The underside of a glider's left wing, glossy black and bonded over its whole area to a rigid foam core.

Datum: root leading edge before its flare; x back, y out from the fuselage centreline, in mm.
- Spans y 60 to 972. Edges run from x −3 and 272 at the root to 264 and 376 at the tip.
- Deepest at 31% of the chord: 12 below the chord plane at the root, 5.4 at the tip. It meets an upper skin on that plane.
- Aileron: hinge at 75% of the chord from y 545 to 915. Its nose reaches 1.6 ahead of the hinge.
- A flush servo cover, 38.5 × 52, centred 47 ahead of the hinge and 43 out from its inner end.
- Two 3 mm locating pegs pass at (67, 191) and (76, 224).
- Lift on the wing 33 N; 30 K of sun.
- 150 a year, and weight matters.

The surface is large, shallow and visible, with a draw of only 12 mm. That suits vacuum forming. I form ASA in a hollow tool, so the outside takes the tool's shape and gloss. ASA also stands up to sunlight.

The wall is 0.48 mm. The foam keeps it from wrinkling, so thickness would add only weight. With the openings out it weighs about 0.15 m² × 0.48 mm × 1,070 kg/m³ = 77 g.

Leading and trailing edges stop 0.09 mm short of the chord plane, which leaves a fine glue line between the skins. The aileron bay is cut 0.3 mm clear of the aileron's nose and 1.2 mm clear at each end. The servo opening is 0.45 mm larger all round than its cover. Both openings are trimmed with a 30° relief, so that the edge opens toward the inside and gives a turning nose more room. The peg holes are 3.3 mm, to place the fitting before it is bonded.

CAD program (build123d, mm):

```python
"""Left lower skin.

The origin is the brief's datum, on the chord plane, but x points forward here: the brief's x 272 is x = -272. z points up."""

import math
from functools import cache
from build123d import *

WING_AT, INCIDENCE = (-336, 0, 67), 1.5
ROOT_Y = 60
TIP_Y = 972
ROOT_CHORD, FRONT_SWEEP, BACK_SWEEP = 260, 0.29, 0.127  # sweeps in mm for each mm of span
ROOT_DEPTH, TIP_DEPTH = (16, 12), (7.2, 5.4)  # above and below the chord plane
WING_TAPER = 0.7
FLARE_FRONT, FLARE_BACK, FLARE_RUN = 3, 12, 35  # the edges curve out toward the fairing
WING_WALL = 0.48
SEAM = 0.09
BOND = 0.19
SLOT_PLAY = 0.3  # added to the diameter of a peg's hole; the peg is lined up, then bonded
RELIEF_ANGLE = 30
RELIEF = math.tan(math.radians(RELIEF_ANGLE))
AILERON_Y = (545, 915)
AILERON_SHARE = 0.75
AILERON_NOSE = 1.6
AILERON_GAP = 0.3
AILERON_END_GAP = 1.2
HATCH_AT = (47, 43)
HATCH_SIZE = (38.5, 52)
HATCH_GAP = 0.45
ORNAMENT_TIPS = ((-339, 180, 36), (-353, 235, 36))
ORNAMENT_SCREW = -54
ORNAMENT_PEG = -68
ORNAMENT_PAD = 10.5
MOUNT_PEG = (3, 2)  # two of them place the mount on the wing: diameter, depth


def curve(points, closed=False):
    """A spline with one step of its parameter from point to point, so that sections match in a loft."""
    return Edge.make_spline([Vector(p) for p in points], periodic=closed, parameters=list(range(len(points) + closed)))


def ring(*runs):
    """A closed wire: a spline through each run of points, and straight lines from run to run."""
    edges = []
    for run, after in zip(runs, runs[1:] + runs[:1]):
        if len(run) > 1:
            edges.append(curve(run))
        if (Vector(run[-1]) - Vector(after[0])).length > 1e-6:
            edges.append(Edge.make_line(run[-1], after[0]))
    return Wire(edges)


def graded(start, end, first, growth, most):
    """Stations whose step grows from first up to most: a loft through sudden changes of step bulges."""
    runs = [0.0]
    while runs[-1] < abs(end - start):
        runs.append(runs[-1] + min(first + growth * runs[-1], most))
    return [start + (end - start) * run / runs[-1] for run in runs]


def depth(s, taper):
    """Depth of an aerofoil at the share s of its chord; 1 at its crest."""
    crest = (2 + 3 * taper - math.sqrt((2 + 3 * taper) ** 2 - 16 * taper)) / (8 * taper)
    shape = lambda v: math.sqrt(max(v * (1 - v), 0)) * (1 - taper * v)
    return shape(s) / shape(crest)


def foil_point(front, back, high, angle, wall, taper):
    """A point (x, height) of one side of an aerofoil, that far inside it: angle 0 is the nose, pi the tail."""
    at = lambda a: (front + (back - front) * (1 - math.cos(a)) / 2, math.copysign(high, math.sin(a)) * depth((1 - math.cos(a)) / 2, taper))
    (x, h), (x0, h0), (x1, h1) = at(angle), at(angle - 1e-4), at(angle + 1e-4)
    run = math.hypot(x1 - x0, h1 - h0)
    return x - wall * (h1 - h0) / run, h + wall * (x1 - x0) / run


def foil(front, back, high, wall=0.0, taper=WING_TAPER, first=0.0, last=1.0, count=16, floor=SEAM):
    """One side of an aerofoil from nose to tail, or between two shares of its chord. It ends where it comes down to floor."""
    def end(outer):
        inner = 1.2
        for _ in range(30):
            middle = (inner + outer) / 2
            inner, outer = (middle, outer) if foil_point(front, back, high, middle, wall, taper)[1] > floor else (inner, middle)
        return inner

    a, b = max(end(0), math.acos(1 - 2 * first)), min(end(math.pi), math.acos(1 - 2 * last))
    points = [foil_point(front, back, high, a + (b - a) * k / count, wall, taper) for k in range(count + 1)]
    return [(x, floor if h < floor + 1e-3 else h) for x, h in points]


def wing_row(y):
    """Leading edge, trailing edge and the depths above and below the chord plane at y."""
    out, flare = y - ROOT_Y, math.exp((ROOT_Y - y) / FLARE_RUN)
    return (-FRONT_SWEEP * out + FLARE_FRONT * flare, -ROOT_CHORD - BACK_SWEEP * out - FLARE_BACK * flare,
            *(a + (b - a) * out / (TIP_Y - ROOT_Y) for a, b in zip(ROOT_DEPTH, TIP_DEPTH)))


def wing_point(y, s, side=0):
    """The point at the share s of the chord: on the upper skin (1), the lower skin (-1) or the chord plane (0)."""
    front, back, above, below = wing_row(y)
    return Vector(front + (back - front) * s, y, side * (above if side > 0 else below) * depth(s, WING_TAPER))


WING_STATIONS = graded(ROOT_Y + SEAM, TIP_Y - SEAM, 15, 0.15, 25)


def skin_height(x, y, side, wall=0.0):
    """Height of the upper (1) or lower (-1) wing skin at x, y, or of a place that far inside it."""
    front, back, above, below = wing_row(y)
    high = lambda v: (above if side > 0 else below) * depth((v - front) / (back - front), WING_TAPER)
    return side * (high(x) - wall * math.hypot(1, high(x + 0.5) - high(x - 0.5)))


def rod(d, start, end, place=Location()):
    """A cylinder between two points."""
    way = Vector(end) - Vector(start)
    return place * Solid.make_cylinder(d / 2, way.length, Plane(start, z_dir=way))


def both_ways(size):
    return -size / 2, size / 2


def frame(origin, x, z):
    """A placing with its x along x, and its z as near to z as that allows."""
    x = Vector(x).normalized()
    return Plane(origin, x_dir=x, z_dir=Vector(z) - x * Vector(z).dot(x)).location


def spot(place, *point):
    return (place * Pos(*point)).position


WING = Pos(WING_AT) * Rot(0, -INCIDENCE, 0)
HINGE_ENDS = [wing_point(y, AILERON_SHARE, 1) - Vector(0, 0, AILERON_NOSE) for y in AILERON_Y]
AILERON_LENGTH = round((HINGE_ENDS[1] - HINGE_ENDS[0]).length)
HINGE = frame(HINGE_ENDS[0], HINGE_ENDS[1] - HINGE_ENDS[0], (0, 0, 1)) * Rot(0, 0, -90)


def hinge_height(x, y, side, wall=0.0):
    """skin_height in the aileron's hinge frame."""
    p = spot(HINGE, x, y, 0)
    return skin_height(p.X, p.Y, side, wall) - p.Z


HATCH_TILT = math.degrees(math.atan((hinge_height(HATCH_AT[0] - 10, HATCH_AT[1], -1) - hinge_height(HATCH_AT[0] + 10, HATCH_AT[1], -1)) / 20))
HATCH = HINGE * Pos(*HATCH_AT, hinge_height(*HATCH_AT, -1) - BOND) * Rot(0, HATCH_TILT, 0)


def opening(path):
    """What a cone cuts from inside a shell when its point follows that level polygon; the relieved edge gives a control surface's nose room."""
    point = path[0].Z
    mouth = Face(Wire.make_polygon([(p.X, p.Y, 0) for p in path]).offset_2d(abs(point) * RELIEF))
    if mouth.normal_at().Z * point < 0:
        mouth = -mouth
    return Solid.extrude_taper(mouth, (0, 0, point - math.copysign(0.5, point)), RELIEF_ANGLE)


def opening_path(place, xs, ys, side):
    """The way of the cone's point round an opening in a wing skin."""
    high = lambda x, y: abs(skin_height(*tuple(spot(place, x, y, 0))[:2], side))
    rim = [(xs[j][i], ys[j], 1 - 2 * i, 1 - 2 * j) for i, j in ((0, 0), (1, 0), (1, 1), (0, 1))]
    point = round(max(high(x, y) for x, y, _, _ in rim) + 1.2, 1)
    insets = [(point - high(x, y)) * RELIEF for x, y, _, _ in rim]
    return [Vector(*tuple(spot(place, x + u * inset, y + v * inset, 0))[:2], side * point) for (x, y, u, v), inset in zip(rim, insets)]


def opening_paths(side):
    """The aileron's bay, and in the lower skin the servo hatch."""
    bay = [(-(1 - AILERON_SHARE) * (wing_row(y)[0] - wing_row(y)[1]) - 8, AILERON_NOSE + AILERON_GAP) for y in AILERON_Y]
    paths = [opening_path(HINGE, bay, (-AILERON_END_GAP, AILERON_LENGTH + AILERON_END_GAP), side)]
    return paths + [opening_path(HATCH, [both_ways(HATCH_SIZE[0] + 2 * HATCH_GAP)] * 2, both_ways(HATCH_SIZE[1] + 2 * HATCH_GAP), side)] * (side < 0)


def mount_peg_points():
    """Where the ornament mount's two pegs pass the lower skin."""
    first, second = (spot(WING.inverse(), x + (ORNAMENT_SCREW + ORNAMENT_PEG) / 2, y, z + ORNAMENT_PAD) for x, y, z in ORNAMENT_TIPS)
    return [Vector(p.X, p.Y, skin_height(p.X, p.Y, -1)) for p in (first + (second - first) * share for share in (0.2, 0.8))]


def mount_pegs(play=0.0):
    return [rod(MOUNT_PEG[0] + play, p - Vector(0, 0, 0.8), p + Vector(0, 0, MOUNT_PEG[1] + play)) for p in mount_peg_points()]


@cache
def wing_skin(side):
    """The upper (1) or the lower (-1) skin of the left wing."""
    def section(y):
        front, back, *high = wing_row(y)
        outer, inner = ([(x, y, side * h) for x, h in foil(front, back, high[side < 0], wall)] for wall in (0, WING_WALL))
        return ring(outer, inner[::-1])

    with BuildPart() as skin:
        add(Solid.make_loft([section(y) for y in WING_STATIONS]))
        add([opening(path) for path in opening_paths(side)], mode=Mode.SUBTRACT)
        if side < 0:
            add(mount_pegs(SLOT_PLAY), mode=Mode.SUBTRACT)
    return skin.part


result = wing_skin(-1)
```
